Slurry surrounds the lower end of a cutter's bearing unit. This cover turns with the shaft and carries the moving half of a metal face seal.

All heights are from the lower face of the shaft's collar:

- Collar: 272 mm across, 20 mm thick, with twelve M10 through threads on 252 mm.
- Shaft below the collar: 229.85 mm, with an O-ring groove centred 8 mm down.
- Sealing plane: 19 mm up. The half's rubber ring needs a 10 degree ramp, 309 mm at its widest and 19 mm deep, with a retaining lip.
- The fixed housing surrounds this with a 326 mm bore, from 13 mm below to 20 mm above.
- The drum's face is 44 mm down.

Gear oil inside reaches 0.4 bar. The cover must stay on when the drum is taken off. Speed is up to 95 rpm, and 100 are built a year.

The cover is a turned ring with a deep cup for the seal. I take C45 and turn it from a ring blank, so the bore and the seal's ramp come true to each other.

It bears on the collar's lower face with a 27 mm floor, and its rim stands up 18 mm round the collar. At 324 mm outside, it runs 1 mm clear of the housing's bore, a gap too narrow for stones. That leaves a wall of 7.5 mm outside the seal's ramp at its widest. Below, the outside tapers at 45 degrees to 283 mm.

The screws come from below, so the drum plays no part in holding the cover. Counterbores 12 mm deep take a sealing washer and sink the heads. M10 x 35 screws then enter the collar by 18.5 mm. The washers are needed because the threads run through into the oil. A 2 mm chamfer leads the bore over the shaft's O-ring.

CAD program (OpenSCAD, mm):

```openscad
/* Lower seal cover. Z = 0 is its lower face, 27 mm below the lower face of the shaft's collar. COLLAR_FROM and LOWER_COVER_AT are heights above the drum's face. */

$fn = 96;

// broken edges; lead-ins for seals, bearings and threads
EDGE = 1;
LEAD = 2;
FACE_SEAL_D = 309;
FACE_SEAL_H = 19;
RAMP_ANGLE = 10;
RAMP_FROM = 4;
LIP_D = 307.5;
LIP_AT = 2;
SHOULDER_D = 230;
COLLAR_FROM = 44;
LOWER_COVER_D = 324;
LOWER_COVER_FOOT_D = 283;
LOWER_COVER_AT = 17;
LOWER_COVER_H = 45;
COLLAR_PCD = 252;
COLLAR_N = 12;
COLLAR_SINK = 12;
CLEARANCE = 11;  // M10, ISO 273
COUNTERBORE = 18;  // M10
LOWER_COVER_FLOOR = COLLAR_FROM - LOWER_COVER_AT;
RAMP_END_D = FACE_SEAL_D - 2 * (FACE_SEAL_H - RAMP_FROM) * tan(RAMP_ANGLE);
eps = 0.01;

// The corners of a face seal's seat, from the lapped faces down to its floor: a lip that keeps the toric ring in, and a ramp for the ring.
function seal_seat(floor) = [
    for (c = [
        [LIP_D + 2 * EDGE, LIP_AT - EDGE],
        [LIP_D, LIP_AT],
        [LIP_D, LIP_AT + 0.5],
        [FACE_SEAL_D, RAMP_FROM],
        [RAMP_END_D, FACE_SEAL_H]
    ]) [c[0], floor + FACE_SEAL_H - c[1]]
];

// The profile, from [diameter, z] corners, revolved about Z.
module revolved(corners) {
    rotate_extrude($fn = 360)
        polygon([for (c = corners) [c[0] / 2, c[1]]]);
}

module cover() {
    revolved(concat(
        [
            [SHOULDER_D, 0],
            [LOWER_COVER_FOOT_D, 0],
            [LOWER_COVER_D, (LOWER_COVER_D - LOWER_COVER_FOOT_D) / 2],
            [LOWER_COVER_D, LOWER_COVER_H]
        ],
        seal_seat(LOWER_COVER_FLOOR),
        [
            [SHOULDER_D + 2 * LEAD, LOWER_COVER_FLOOR],
            [SHOULDER_D, LOWER_COVER_FLOOR - LEAD]
        ]
    ));
}

// collar screws, sunk into the underside
module collar_screws() {
    for (i = [0 : COLLAR_N - 1])
        rotate([0, 0, (i + 0.5) * 360 / COLLAR_N])
            translate([COLLAR_PCD / 2, 0, -eps]) {
                cylinder(d = CLEARANCE, h = LOWER_COVER_FLOOR + 2 * eps);
                cylinder(d = COUNTERBORE, h = COLLAR_SINK + eps);
            }
}

difference() {
    cover();
    collar_screws();
}
```
